Please design the bracket that carries a spray nozzle below the rear motor of a crop-spraying drone. Datum: the arm tube's axis under the rotor; x outward along the arm, z up.

- Above: the motor mount's flat underside at z −42, 22 mm wide, with M4 threads 10 mm deep at (30, 6) and (−30, −6). An 8 mm hose and a 5 mm lead come down at x −4.
- Below: the nozzle's axis is at x 55 and its top at z −201. Its inlet, at x 49, has a valve that reaches up to z −187. A clamp holds the nozzle; its tongue is 18 mm wide, from z −204 to −223, with an M5 cross bolt at x 19, z −213.

Hose and lead should run protected. The nozzle with its clamp weighs 0.35 kg; allow 10 g sideways at z −228. Sun, pesticide and water. 300 a year. Both M4 screws must be reachable from below.

The nozzle hangs 55 mm outside the mount's middle and its hose must follow, so the stalk is a cranked hollow body. A 10 mm wide duct starts under the hose's hole and comes out right over the inlet.

Such a closed, bent duct would need cores in a mould, which 300 pieces a year would not repay. I print it in ASA, which stands sunlight and water. Solvents in some pesticides can crack it under load, so a stalk with its screws tightened must first be soaked in the strongest mixes that will be sprayed. It lies on its side in the printer, so the layers run along the stalk and bending does not peel them apart.

- Head: 72 x 28 x 8 mm, for the two M4 screws.
- Neck: two cheeks, 20 x 5 mm each, and between them the duct's walls, which run on up to the head, 5 mm thick. Cheeks alone would leave hose and lead bare on the inner and outer side for 20 mm. 34 N at 178 mm below the head gives 6.1 N m on the closed section's 1717 mm³, about 3.6 MPa.
- Foot: the same cheeks run on, here 4.9 mm thick, as a fork with an 18.2 mm gap, which takes the clamp's tongue and its M5 bolt. The tongue is 18 mm wide, and a gap of just 18 mm would leave a printed fork no play. The bolt draws it shut.

The crank would cover the outer M4 screw, so a 6 mm wide channel through the body lets the driver reach it. The channel crosses the duct, so this screw is tightened before hose, lead and nozzle are fitted, and they come out again before it is undone.

The model, in FreeCAD:

```python
"""Nozzle stalk."""

import math

import FreeCAD as App
import Part
from FreeCAD import Vector

UP, DOWN = Vector(0, 0, 1), Vector(0, 0, -1)
AFT = Vector(0, 1, 0)
BOTH = (-1, 1)
CLEAR = {3: 3.4, 4: 4.5, 5: 5.5, 6: 6.6, 8: 8.4}
KEEL_Z = -42
HOSE_X = -4
STALK_W, STALK_HEAD, STALK_SCREW, STALK_ACCESS = 28, (72, 8), (30, 6), 6
STALK_DUCT, STALK_WAY = 10, [(1, KEEL_Z), (1, -71, 19), (54, -176, 19), (54, -205)]
STALK_NECK, STALK_CHEEK, STALK_SHOULDER = (-14, 6), 5, -70
STALK_ELBOW, STALK_FOOT = (64, -174), (10, 29, -203)
STALK_BOLT = (19, -213)
FORK_PLAY = 0.2  # between the printed fork and the clamp's tongue
COLLAR_Z = (-204, -223)


def outline(*points):
    """A closed face through (x, z) or (x, z, corner radius)."""
    corners = [Vector(p[0], 0, p[1]) for p in points]
    arcs, ends = [], []
    for i, (point, corner) in enumerate(zip(points, corners)):
        if len(point) < 3:
            arcs.append(None)
            ends.append((corner, corner))
            continue
        radius = point[2]
        back = (corners[i - 1] - corner).normalize()
        ahead = (corners[(i + 1) % len(corners)] - corner).normalize()
        half = back.getAngle(ahead) / 2
        start = corner + back * (radius / math.tan(half))
        end = corner + ahead * (radius / math.tan(half))
        middle = corner + (back + ahead).normalize() * (radius / math.sin(half) - radius)
        arcs.append(Part.Arc(start, middle, end).toShape())
        ends.append((start, end))
    edges = []
    for i, arc in enumerate(arcs):
        if arc:
            edges.append(arc)
        edges.append(Part.LineSegment(ends[i][1], ends[(i + 1) % len(ends)][0]).toShape())
    return Part.Face(Part.Wire(edges))


def prism(face, start, end):
    """Extrudes a face in (x, z) along y, from start to end."""
    return face.translated(AFT * min(start, end)).extrude(AFT * abs(end - start))


def strip(thickness, *points):
    """The section of bent sheet whose left face runs through (x, z) or (x, z, inner radius)."""
    corners = [Vector(p[0], p[1], 0) for p in points]
    ways = [(b - a).normalize() for a, b in zip(corners, corners[1:])]
    near, far = [], []
    for point, corner, before, after in zip(points, corners, ways[:1] + ways, ways + ways[-1:]):
        other = corner + (before + after).cross(UP) * (thickness / (1 + before.dot(after)))
        leftward = before.cross(after).z > 0
        near.append((*point[:2], *[r + thickness * (not leftward) for r in point[2:]]))
        far.append((other.x, other.y, *[r + thickness * leftward for r in point[2:]]))
    return outline(*near, *far[::-1])


def stalk_side():
    """The neck and the cranked body in (x, z)."""
    top = KEEL_Z - STALK_HEAD[1]
    points = [Vector(x, 0, z) for x, z in (
        (STALK_NECK[0], STALK_SHOULDER),
        (STALK_NECK[0], top),
        (STALK_NECK[1], top),
        (STALK_NECK[1], STALK_SHOULDER),
        STALK_ELBOW,
        STALK_FOOT[1:],
        (STALK_FOOT[0], STALK_FOOT[2]),
    )]
    edges = [Part.LineSegment(a, b).toShape() for a, b in zip(points, points[1:])]
    edges.append(Part.Arc(points[-1], Vector(13, 0, -140), points[0]).toShape())
    return Part.Face(Part.Wire(edges))


def round_tips(wall, radius):
    """Rounds the edges along y where the outline turns by more than 120 degrees."""
    tips = []
    for edge in wall.Edges:
        if abs(edge.tangentAt(edge.FirstParameter).y) < 0.9:
            continue
        faces = [f for f in wall.Faces if any(edge.isSame(e) for e in f.Edges)]
        a, b = [f.normalAt(*f.Surface.parameter(edge.CenterOfMass)) for f in faces]
        if math.degrees(a.getAngle(b)) > 120:
            tips.append(edge)
    return wall.makeFillet(radius, tips) if tips else wall


def stalk_core(access, start, end):
    """The walls between the cheeks, round the duct for hose and lead. access: with the driver's way to the outer screw"""
    core = stalk_side().cut(strip(STALK_DUCT, *STALK_WAY))
    if access:
        low, high = STALK_SCREW[0] - STALK_ACCESS / 2, STALK_SCREW[0] + STALK_ACCESS / 2
        core = core.cut(outline((low, COLLAR_Z[1]), (high, COLLAR_Z[1]), (high, KEEL_Z), (low, KEEL_Z)))
    return [round_tips(prism(face, start, end), 0.6) for face in core.Faces]


head, inner = KEEL_Z - STALK_HEAD[1], STALK_W / 2 - STALK_CHEEK

plate = Part.makeBox(STALK_HEAD[0], STALK_W, STALK_HEAD[1], Vector(-STALK_HEAD[0] / 2, -STALK_W / 2, head))
plate = plate.makeFillet(5, [e for e in plate.Edges if e.BoundBox.ZLength > STALK_HEAD[1] / 2])

parts = stalk_core(False, -inner, inner - STALK_ACCESS)
parts += stalk_core(True, inner - STALK_ACCESS, inner)
fork = outline(
    (STALK_FOOT[0], STALK_FOOT[2]),
    (STALK_FOOT[0], COLLAR_Z[1], 5),
    (STALK_FOOT[1], COLLAR_Z[1], 5),
    STALK_FOOT[1:],
)
for a in BOTH:
    parts.append(prism(stalk_side(), a * STALK_W / 2, a * inner))
    parts.append(prism(fork, a * STALK_W / 2, a * (inner + FORK_PLAY / 2)))
stalk = plate.multiFuse(parts).removeSplitter()

# the duct's mouth, the head's screws and the clamp's bolt
cuts = [Part.makeBox(STALK_DUCT, 2 * inner, STALK_HEAD[1], Vector(HOSE_X - STALK_DUCT / 2, -inner, head))]
for a in BOTH:
    mouth = Vector(a * STALK_SCREW[0], a * STALK_SCREW[1], KEEL_Z + 0.5)
    cuts.append(Part.makeCylinder(CLEAR[4] / 2, STALK_HEAD[1] + 1, mouth, DOWN))
mouth = Vector(STALK_BOLT[0], -STALK_W / 2 - 0.5, STALK_BOLT[1])
cuts.append(Part.makeCylinder(CLEAR[5] / 2, STALK_W + 1, mouth, AFT))
for tool in cuts:
    stalk = stalk.cut(tool)

result = stalk.removeSplitter()
Part.show(result)
```
